The knee motor of a walking exoskeleton drives a ball screw directly. One piece must join the screw's end to the motor's rotor, a brake disc and a sensor magnet. Heights are along the axis, from the top of the drive's frame.

1. Screw end: 7.98 mm in diameter from a 10 mm shoulder at height 6 up to height 25.5, with a 3 mm cross hole at height 10.
2. Rotor: a ring of 22 mm bore, at heights 19 to 35. The stator round it leaves a 30 mm bore. Below height 7 the bore is 21 mm, and a nut ends at height 5.6.
3. Brake disc: 10.04 mm bore with a flat 4.22 mm from the axis, at heights 49.5 to 56.4. It slides on from the top.
4. Pass through 13 mm bores between heights 45 and 78.5.
5. Magnet: 6 mm across and 2.5 thick, its face at height 81.5. Keep its field undisturbed.
6. The motor peaks at 1.75 Nm, the brake holds 3 Nm, and speed reaches 5,000 rpm.
7. We need 200 a year.

Four things have to run true on one axis at 5,000 rpm, so I turn them as one piece. 303 stainless suits the lathe and leaves the magnet's field alone.

At the bottom an 8 mm bore slips over the screw and is bonded there. The brake's 3 Nm puts about 1.6 MPa on some 480 mm² of bond, a small part of what retaining compound holds. A 3 mm cross hole also takes a pin, which sees 375 N on each shear plane. Either would hold alone.

A 26 mm shoulder at height 19 sets the rotor, and a seat of 21.96 mm leaves room for adhesive in its 22 mm bore. Above that the hub narrows to 10 mm, which clears the 13 mm bores by 1.5 mm all round. The brake's torque gives only 15 MPa of shear there, and about 20 MPa where the disc's flat cuts into it.

The flat lies 4.2 mm from the axis and runs out at the top, so the disc slides on. A pocket of 6.1 × 2.5 mm in the end holds the magnet flush.

The part in CadQuery (millimetres):

```python
"""Knee rotor hub."""

import cadquery as cq

MOTOR_TOP = 48.5
BRAKE_H = 30
HUB_PIN_Z = 10


def rotor_hub_profile(extra):
    top = MOTOR_TOP + extra + 3
    return [(9, 6), (19, 6), (19, 16), (26, 16), (26, 19), (21.96, 19), (21.96, 35.5), (21, 36), (10, 36), (10, top - 0.5), (9, top), (6.1, top), (6.1, top - 2.5), (0, top - 2.5), (0, 28), (8, 28), (8, 6.5)]


hub = (
    cq.Workplane("XZ")
    .polyline([(d / 2, z) for d, z in rotor_hub_profile(BRAKE_H)])
    .close()
    .revolve(360, (0, 0, 0), (0, 1, 0))
)
pin_hole = cq.Workplane("YZ").center(0, HUB_PIN_Z).circle(3 / 2).extrude(10, both=True)
flat = (
    cq.Workplane("XY")
    .box(6 - 4.2, 12, 90 - MOTOR_TOP, centered=(False, True, False))
    .translate((4.2, 0, MOTOR_TOP))
)

result = hub.cut(pin_hole).cut(flat)
```
